Here is the piston's place in a double-acting air cylinder, with distances from the floor of its 16 mm bore.

It rests on the floor at one end of its travel, and must stop against a collar face at 11.2 mm after moving 5.2 mm. The floor has a 7 mm relief in the middle; the collar's flat face runs from 8.6 to 14.7 mm across. Air enters by 1.2 mm holes in the bore wall, centred at 0.8 and 11.2 mm. The seal must never cross them, and air must reach each side of the piston at its stop.

The seal is a bought ring, 16 x 11 x 2 mm, working both ways. The steel rod has a 7.98 mm shoulder in front and a 5.03 mm spigot, 6 mm long, whose hollow end can be flared to 6.2 mm.

Expect 201 N forward and 151 N back, half as much again at proof, and metal stops taking 0.0375 J. Yearly need: 60,000.

Stops and travel fix the length: 11.2 - 5.2 = 6 mm. I turn the piston from 6061-T6 bar and chromate it; even at proof its pads carry under 5 MPa, so steel would only add weight.

Raised pads do the stopping. The front one is 12.5 mm across and 0.5 mm high, the rear one 11 mm and 0.8 mm. Around each, a ring of air stays open to its hole, so pressure always finds a face to start on. The rear pad lands on about 57 mm² of floor, under 3 MPa at 151 N.

The seal groove is 2.2 mm wide, close to the ring's own width, so its walls keep the ring upright. It sits midway between the lands, with 1.25 mm of metal on each side, and stays clear of both air holes at either stop.

The 5 mm hole is reamed for a press fit that lets no air past. A 90 degree countersink, 7 mm wide, takes the flared spigot, which ends level with the pad's face. The outside is 15.9 mm, for free running.

The part in build123d (millimetres):

```python
"""Piston, along X: its front face, towards the collar, is at 0, and its rear face, towards the bore's floor, at 6."""

from build123d import *

BORE = 16
LEAD_IN = 0.3  # chamfer where one piece enters another
PISTON_LENGTH, PISTON_PLAY = 6, 0.1
FRONT_PAD_D, FRONT_PAD_HEIGHT = 12.5, 0.5
REAR_PAD_D, REAR_PAD_HEIGHT = 11, 0.8
PISTON_GROOVE_D, PISTON_GROOVE_WIDTH = 11, 2.2  # its walls keep the seal upright
PISTON_HOLE_D = 5
STAKE_SINK_D = 7  # 90 degree countersink
PISTON_GROOVE_MIDDLE = (FRONT_PAD_HEIGHT + PISTON_LENGTH - REAR_PAD_HEIGHT) / 2


def band(start, length, diameter, bore=0, mode=Mode.ADD):
    """Half section of a disc or ring about X, in the sketch that is open."""
    with Locations((start, bore / 2)):
        Rectangle(length, (diameter - bore) / 2, align=Align.MIN, mode=mode)


def corner(sketch, x, diameter):
    """The corner of a half section at that length and diameter."""
    return sketch.vertices().sort_by_distance((x, diameter / 2, 0))[0]


diameter, land_end = BORE - PISTON_PLAY, PISTON_LENGTH - REAR_PAD_HEIGHT
with BuildPart() as piston:
    with BuildSketch() as half:
        band(0, FRONT_PAD_HEIGHT, FRONT_PAD_D, PISTON_HOLE_D)
        band(FRONT_PAD_HEIGHT, land_end - FRONT_PAD_HEIGHT, diameter, PISTON_HOLE_D)
        band(land_end, REAR_PAD_HEIGHT, REAR_PAD_D, PISTON_HOLE_D)
        band(PISTON_GROOVE_MIDDLE - PISTON_GROOVE_WIDTH / 2, PISTON_GROOVE_WIDTH, BORE, PISTON_GROOVE_D, mode=Mode.SUBTRACT)
        chamfer([corner(half, FRONT_PAD_HEIGHT, diameter), corner(half, land_end, diameter),
                 corner(half, 0, PISTON_HOLE_D)], LEAD_IN)
        chamfer(corner(half, PISTON_LENGTH, PISTON_HOLE_D), (STAKE_SINK_D - PISTON_HOLE_D) / 2)
    revolve(axis=Axis.X)

result = piston.part
```
